Greased gears on an outdoor sprayer sit under a rigid cover that stands on its own posts, so its 2 mm wide rim always stays 2 mm off the flat, painted wall behind it. Close that gap all round against rain, hosing and farm chemicals. Seen from the gear's axis, the rim's outer edge is a 48 mm radius half circle on one side; on the other it runs straight, 96 mm wide, to 44 mm, then narrows to 54 mm wide at its end, 156 mm away, with corners of 40 and 20 mm radius. The wall is only 96 mm wide, and gears turn inside. The cover comes off for service. 120 a year.

The posts fix the gap, so the seal needs only to be thicker than 2 mm and soft enough not to lift the cover. I choose closed-cell chloroprene foam 3 mm thick: squeezed to 2 mm it is a third compressed, which takes up unevenness in the rim and the paint. Closed cells don't soak up water, and this rubber bears grease and weather.

It is one endless ring, cut from sheet on a knife plotter, so there is no joint to leak. It must not be laser cut: burnt chloroprene gives off hydrogen chloride, which is poisonous and corrodes the machine. The outer edge follows the rim exactly, because the wall has no width to spare. The band is 4 mm wide, twice the rim, and the extra 2 mm lies inward. If the cover sits slightly off, the rim stays wholly on foam where it moves inward, and overhangs the foam on the opposite side by as much as it moved. The cover's M4 screws have 0.25 mm of play each way in their 4.5 mm holes, which leaves 1.75 mm of the rim's 2 mm on foam there. A band as narrow as the rim would overhang no more, but at 3 mm high and 2 mm wide it could lean over under the rim, and it would have half the width to glue.

It is glued to the wall, and stays in place when the cover is taken off.

The part in FreeCAD (millimetres):

```python
"""Gear cover gasket."""

import math

import FreeCAD as App
import Part
from FreeCAD import Vector

YOKE_W = 96
COVER_END = 156
GEAR_GASKET = (3, 2, 4)


def both_edges(half):
    """An outline that is symmetric in y, from its +y half."""
    return [*half, *[(x, -y, radius) for x, y, radius in reversed(half)]]


def outline(points):
    """The face inside (x, y, corner radius)."""
    corners = [Vector(x, y, 0) for x, y, radius in points]
    arcs = []
    for i, (x, y, radius) in enumerate(points):
        corner = corners[i]
        back = (corners[i - 1] - corner).normalize()
        ahead = (corners[(i + 1) % len(corners)] - corner).normalize()
        half_angle = back.getAngle(ahead) / 2
        reach = radius / math.tan(half_angle)
        middle = (back + ahead).normalize() * (radius / math.sin(half_angle) - radius)
        arcs.append((corner + back * reach, corner + middle, corner + ahead * reach))

    edges = []
    for i, (start, middle, end) in enumerate(arcs):
        edges.append(Part.Arc(start, middle, end).toShape())
        edges.append(Part.LineSegment(end, arcs[(i + 1) % len(arcs)][0]).toShape())
    return Part.Face(Part.Wire(edges))


def prism(points, low, high):
    face = outline(points).translated(Vector(0, 0, low))
    return face.extrude(Vector(0, 0, high - low))


def drive_outline(back):
    """The outline of a gear cover, set in by back."""
    half = YOKE_W / 2 - back
    return both_edges([(-half, half, half - 0.1), (44, half, 40), (COVER_END - back, 27 - back, 20 - back)])


gasket = prism(drive_outline(0), 0, GEAR_GASKET[0])
gasket = gasket.cut(prism(drive_outline(GEAR_GASKET[2]), 0, GEAR_GASKET[0]))

result = gasket
Part.show(result)
```
